This piece pushes warm oil out of a dosing cylinder and draws the next dose in. Heights are from the cylinder's floor. The bore is 10 mm and parallel up to 55.5 mm. A driven fork, 10 mm thick with a 7 mm open slot, moves the piece; the fork's underside travels from 73 to 105 mm. Fork and bore may be up to 0.5 mm out of line. Above the fork 36 mm is free, out to 7 mm from the axis. The piece carries two O-rings 7.5 x 1.5 and two split guide rings 10 x 6.9 x 2.5, which have 0.05 mm of play in the bore. As little oil as possible may stay under it at the bottom, but it must not strike the floor. A blocked outlet loads it with 800 N in compression. The oil is at 60 °C and for food contact. Yearly need: 300.

The fork may push and pull but must not bend the piece sideways. So a 6 mm neck hangs in the 7 mm slot with 0.5 mm a side, between a full shoulder that takes the push and a 4 mm head that takes the pull. The neck is 10.05 mm long, which leaves 0.05 mm of play on the fork.

From face to shoulder is 72.7 mm, so the face stops 0.3 mm above the floor. Round the rings the body is 9.8 mm, which leaves 0.1 mm a side in the bore. The guide rings are 12 mm apart, and the upper one's top edge reaches 51.8 mm at full stroke, still in the parallel bore. At the bottom, though, 36 mm of body stands in the bore above that ring. The rings' 0.05 mm of play, over the 14.5 mm between their outer edges, lets the body lean 0.15 mm at the bore's upper end, 0.05 mm more than a 9.8 mm body has, so that one could rub there. The body is therefore turned down to 9.2 mm from 21 to 65 mm above its face, which leaves 0.4 mm a side; the shoulder stays full. Seal grooves of 7.6 mm root squeeze the 1.5 mm cord by 20 percent.

The weakest section under 800 N is the 6.9 mm guide groove, at 21 MPa. Type 316 suits the oil. It is turned from both ends and then ground.

The model, in CadQuery:

```python
"""Plunger. It runs on two guide rings, and its neck floats in the slider's fork, which can only push and pull.

z runs up from the plunger's lower face, which stops END_GAP above the cylinder's floor.
P_SLIDER_Y and VALVE_Y count from a datum 28 mm under that floor.
"""

import cadquery as cq

P_RANGE = (-30, 2)
P_SLIDER_Y = 159
P_LOW_LUG = (-28, -18)
PLUNGER_D = 10
PLUNGER_PLAY = 0.2
PLUNGER_NECK = (6, 10.05)
PLUNGER_HEAD = 4
END_GAP = 0.3
SEAL_GROOVE = 2
SEAL_ROOT = 7.6
SEAL_Z = (2.5, 10)
GUIDE_GROOVE = 2.5
GUIDE_ROOT = 6.9
GUIDE_Z = (6.25, 18.25)
RELIEF_D = 9.2  # keeps the leaning body off the bore's upper end
RELIEF_Z = (21, 65)
VALVE_Y = 3
VALVE_FLOOR = 25
PLUNGER_L = P_SLIDER_Y + P_LOW_LUG[0] + P_RANGE[0] - VALVE_Y - VALVE_FLOOR - END_GAP


def turned(profile):
    """Revolves a closed profile of (diameter, z) about z."""
    return (
        cq.Workplane("XZ")
        .polyline([(d / 2, z) for d, z in profile])
        .close()
        .revolve(360, (0, 0, 0), (0, 1, 0))
    )


d, neck, head = PLUNGER_D - PLUNGER_PLAY, PLUNGER_NECK[0], PLUNGER_L + PLUNGER_NECK[1]
rings = sorted([(z, SEAL_GROOVE, SEAL_ROOT) for z in SEAL_Z] + [(z, GUIDE_GROOVE, GUIDE_ROOT) for z in GUIDE_Z])
grooves = [point for z, width, root in rings for point in ((d, z - width / 2), (root, z - width / 2), (root, z + width / 2), (d, z + width / 2))]

result = turned([(0, 0), (d - 1, 0), (d, 0.5), *grooves, (d, RELIEF_Z[0]), (RELIEF_D, RELIEF_Z[0]), (RELIEF_D, RELIEF_Z[1]), (d, RELIEF_Z[1]),
                 (d, PLUNGER_L), (neck, PLUNGER_L), (neck, head), (d, head),
                 (d, head + PLUNGER_HEAD - 0.5), (d - 1, head + PLUNGER_HEAD), (0, head + PLUNGER_HEAD)])
```
